Five sealed lead-acid batteries have to slide into a round pressure housing as one row, and out again for service. Each battery is 330 mm wide, 172 mm long and 215 mm high, with terminals 14 mm higher, and weighs 36 kg. The housing is a smooth aluminium tube of 430 mm bore, dry inside. Two rows lie end to end in it, and each may take up to 865 mm of its length. The batteries stand upright with their widths across the tube, and packing holds them down from above. The craft is hoisted aboard ship, which can double the weight for a moment. Four rows are needed a year.

A folded channel carries the row: 3 mm aluminium 5052-H32, cut on the laser and bent twice. Five batteries take 860 mm, so it is 864 mm long. Inside it is 341 mm wide, which leaves 5.5 mm beside each battery, and its sides rise 45 mm to keep them in line.

The bends are the runners. With 5 mm inside they are 8 mm outside, and these round corners lie on the bore along the full length, so no long edge scrapes the tube. The runners' cut ends lie on it too, and must be filed round before the tray goes in; the model still has them square. The tray's floor then sits 129 mm below the tube's axis, and the batteries' upper corners stay about 29 mm clear of the wall.

At 2 g the floor carries 4.1 N per mm of length. Even if the batteries were limp, it would see 4.1 × 341 / 8 / (3² / 6) = 116 MPa, against a yield of about 195 MPa. Their stiff cases bring the load nearer the corners.

With plain sides the tray would go in but have nothing to draw it out by. The bore bears on the corners at a slant, so at a friction of 0.4 a row drags with 180 × 9.81 / 0.6 × 0.4 = 1,180 N, and the inner row's near end lies about a metre deep. So each side has a 10 mm hole for a hooked rod at both ends, 15 mm from the end and 25 mm above the floor, and the tray may go in either way round. The bore stands 14 mm off the sides there, which lets in a 6 mm rod whose hook reaches 6 mm past it. With a rod on each side, each pulls 590 N, and the sheet between hole and end sees a shear of only 590 / (2 × 10 × 3) = 10 MPa.

CAD program (build123d, mm):

```python
"""Battery tray."""

from math import acos, sin, tan
from build123d import *

Z = Vector(0, 0, 1)
SIDES = (1, -1)


def corners(points):
    """For each corner (x, y) or (x, y, radius) of a closed outline: the point, or its arc's start, middle and end."""
    out = []
    for before, corner, after in zip(points[-1:] + points[:-1], points, points[1:] + points[:1]):
        at = Vector(corner[:2])
        if len(corner) == 2 or not corner[2]:
            out.append((at,))
            continue
        a, b = (Vector(before[:2]) - at).normalized(), (Vector(after[:2]) - at).normalized()
        half = acos(a.dot(b)) / 2
        leg, crown = corner[2] / tan(half), corner[2] / sin(half) - corner[2]
        out.append((at + a * leg, at + (a + b).normalized() * crown, at + b * leg))
    return out


def outline(points):
    """A face from corners (x, y) or (x, y, radius)."""
    spots, edges = corners(list(points)), []
    for here, after in zip(spots, spots[1:] + spots[:1]):
        if len(here) == 3:
            edges.append(Edge.make_three_point_arc(*here))
        if (after[0] - here[-1]).length > 1e-6:
            edges.append(Edge.make_line(here[-1], after[0]))
    face = Face(Wire(edges))
    return face if face.normal_at().Z > 0 else -face


def pad(plane, sketch, height, mode=Mode.ADD):
    """Feature: extrudes a face, or an outline's corners, from a plane."""
    extrude(plane * (outline(sketch) if isinstance(sketch, list) else sketch), height, dir=plane.z_dir, mode=mode)


def holes(plane, points, d, depth, lead=0):
    """Feature: holes into the face that the plane lies on, begun lead above it."""
    add([Solid.make_cylinder(d / 2, depth + lead, Plane(plane.from_local_coords((*p, lead)), z_dir=-plane.z_dir)) for p in points], mode=Mode.SUBTRACT)


def strip(plane, line, t, r, width):
    """Feature: sheet of thickness t bent along a centre line of corners, with inside radius r."""
    points, sides = [Vector(p) for p in line], ([], [])
    for k, at in enumerate(points):
        before = (at - points[k - 1]).normalized() if k else (points[1] - at).normalized()
        after = (points[k + 1] - at).normalized() if k + 1 < len(points) else before
        left, turn = Z.cross(before + after).normalized(), before.cross(after).Z
        reach = t / 2 / left.dot(Z.cross(before))
        radius = line[k][2] if len(line[k]) > 2 else r
        for side, way in zip(sides, SIDES):
            p = Vector(at.X, at.Y) + left * reach * way
            side.append((p.X, p.Y, 0 if abs(turn) < 1e-9 else radius if turn * way > 0 else radius + t))
    pad(plane, sides[0] + sides[1][::-1], width)


TRAY_T = 3
TRAY_R = 5
TRAY_HALF = 172
TRAY_LENGTH = 864
HOOK_HOLE_D = 10
HOOK_HOLES = [(-15, 25), (15 - TRAY_LENGTH, 25)]  # (y, z) in both sides; hooked rods draw the row out by them

with BuildPart() as tray:
    strip(Plane.XZ, [(-TRAY_HALF, 45), (-TRAY_HALF, -TRAY_T / 2), (TRAY_HALF, -TRAY_T / 2), (TRAY_HALF, 45)], TRAY_T, TRAY_R, TRAY_LENGTH)
    holes(Plane.YZ.offset(TRAY_HALF + TRAY_T / 2), HOOK_HOLES, HOOK_HOLE_D, 2 * TRAY_HALF + TRAY_T)

result = tray.part
```
